Design the link of a draw latch, which pulls a tool chest's lid down when the user presses the lever. It also has to be the latch's spring: I want around 200 N, and never a slack latch, though rivets and paint scatter the distance by ±0.55 mm.

Its lower end hooks into two eyes of 2.8 mm in the lever's cheeks, which are 1.2 thick and 20.2 apart outside. Rivet heads bring the lever to 22 wide. The upper end goes over a keeper, a channel 16.6 wide, and bears on its two walls. With the latch shut, the keeper's seat is 40.4 mm above the wire's centre, which the pull holds 0.4 above the centres of the eyes, less the 0.4 that lid and panel give under the pull. The eyes stand 5.2 out from the chest's front and the seat 6.2.

It must go on without tools or extra parts. Expect damp and thousands of closings. Two latches a chest, so 50,000 a year.

A straight wire link would be far too stiff: a few tenths of a millimetre would decide between slack and overload. So I bow the legs and let them straighten a little under load.

The loop is 2 mm stainless spring wire, grade 301, bent on a wire bender and tumbled. The legs are 12.5 from the centre, which leaves half a millimetre beside the rivet heads. A half-round top joins them and centres itself on the keeper. The lower ends turn inward to 5 mm from the centre; the legs are sprung apart to snap them into the eyes.

Each leg has an 18 degree bend halfway, which bows it 3 mm towards the chest. That is how it sits when shut: it is bent 5 degrees further, to 23, and that gives the pull. At 100 N a leg, the bow alone puts about 100 x 3 / 0.785 = 380 MPa into the bend. The cheeks also pull about 3 mm inside the leg's line, which bends it sideways as much again. Together that is 380 x 1.41 = 540 MPa, and twice that, 1080, at the tight end of the scatter. Mild wire would stay bent; spring-hard 301 of this size, with a tensile strength of about 1700 MPa, should not. The 200 N itself is an estimate, to be tested.

CAD program (CadQuery, mm):

```python
"""Latch loop, drawn as it sits when shut, with 18 degrees in each leg. It is made with 23.

The origin is midway between the eyes, on the wire's centre line; Z is up and +Y is towards the chest.
"""

from math import cos, radians, sin, sqrt, tan
import cadquery as cq

HAT_W = 16.6
LOOP_WIRE = 2
LOOP_X = 12.5
LOOP_L = 45
LOOP_R = 3.5
LOOP_END = 5
LOOP_BOW = 9
BOW_R = 15
LOOP_REACH = LOOP_L - LOOP_X + sqrt((LOOP_X - LOOP_WIRE / 2) ** 2 - (HAT_W / 2) ** 2)  # along the legs, from the eye to the keeper's seat


def loop_path():
    bow = radians(LOOP_BOW)
    out, back = (cq.Vector(0, y, cos(bow)) for y in (sin(bow), -sin(bow)))
    knee = out * (LOOP_REACH / 2)
    crown, tip = (knee + back * (length - LOOP_REACH / 2) for length in (LOOP_L - LOOP_X, LOOP_L))
    trim = BOW_R * tan(bow)

    def leg(sign):
        x = cq.Vector(sign, 0, 0)
        side = x * LOOP_X
        return [
            x * LOOP_END,
            side - x * LOOP_R,
            side + (out - x) * (LOOP_R * (1 - sqrt(0.5))),
            side + out * LOOP_R,
            side + knee - out * trim,
            side + knee - cq.Vector(0, BOW_R / cos(bow) - BOW_R, 0),
            side + knee + back * trim,
            side + crown,
        ]

    # lines and arcs take turns along the wire
    pts = leg(1) + [tip] + leg(-1)[::-1]
    edges = []
    for i in range(0, len(pts) - 1, 3):
        edges.append(cq.Edge.makeLine(pts[i], pts[i + 1]))
        if i + 3 < len(pts):
            edges.append(cq.Edge.makeThreePointArc(*pts[i + 1 : i + 4]))
    return cq.Wire.assembleEdges(edges)


path = loop_path()
d = LOOP_WIRE

result = cq.Workplane("YZ", origin=(LOOP_END, 0, 0)).circle(d / 2).sweep(path)
```
